A robot arm stands tilted 30° on a cart's deck. Its welded pedestal has a flat plate below and a tilted plate above. Design the upright rib between them; three stand in parallel, at 95 mm spacing.

Measure x from the point under the arm's foot and z from the lower plate's top face. The tilted plate's underside is at z = 77.2 mm at x = 0 and falls toward +x at 30°. It reaches from x = −104 to +86 mm. The lower plate extends well past both.

The arm can jerk the pedestal with 840 N m in any direction, on top of 61 kg of arm and load. After welding, the arm's seat is milled into the tilted plate, so the ribs must not let it chatter. Four M10 threads are cut right through the tilted plate, 59 mm either side of the middle rib's centre plane, and must stay clear. 180 a year.

The job is a stiff filler with a sloping top, so a flat plate cut to a four-sided outline does it. I take 12 mm S235, laser cut and welded to both plates.

The rib runs from x = −96 to +74 mm. That leaves 8 and 12 mm of the tilted plate beyond its ends for the weld to run round. Its top follows the underside: 77.2 + 96 × tan 30° = 132.6 mm at the high end, and 34.5 mm at the low end. The sloping edge sets the 30° while the pieces are tacked, and milling the seat then trues it.

Sideways, the outer two ribs are 190 mm apart, so 840 N m becomes a push and a pull of 4.4 kN: 4,400 / (12 × 170) = 2 MPa. Lengthways, three ribs in bending see about 5 MPa. Strength would allow thinner plate; 12 mm is for stiffness under the cutter and for sound fillets on both sides. There are no holes, because the M10 threads fall between the ribs.

The part in CadQuery (millimetres):

```python
"""Wedge cheek."""

import math
import cadquery as cq

DECK_TOP = 1081
ARM_FOOT, ARM_LEAN = (613, 810, 1194), 30
WEDGE_T = 20
WEDGE_CHEEK = 12
WEDGE_FOOT_T = 15
FOOT_PILOT = 2

lean = math.radians(ARM_LEAN)
under = lambda x: ARM_FOOT[2] - DECK_TOP - WEDGE_FOOT_T - (WEDGE_T - FOOT_PILOT) / math.cos(lean) - x * math.tan(lean)

result = (
    cq.Workplane("XZ")
    .polyline([(-96, 0), (74, 0), (74, under(74)), (-96, under(-96))])
    .close()
    .extrude(WEDGE_CHEEK / 2, both=True)
)
```
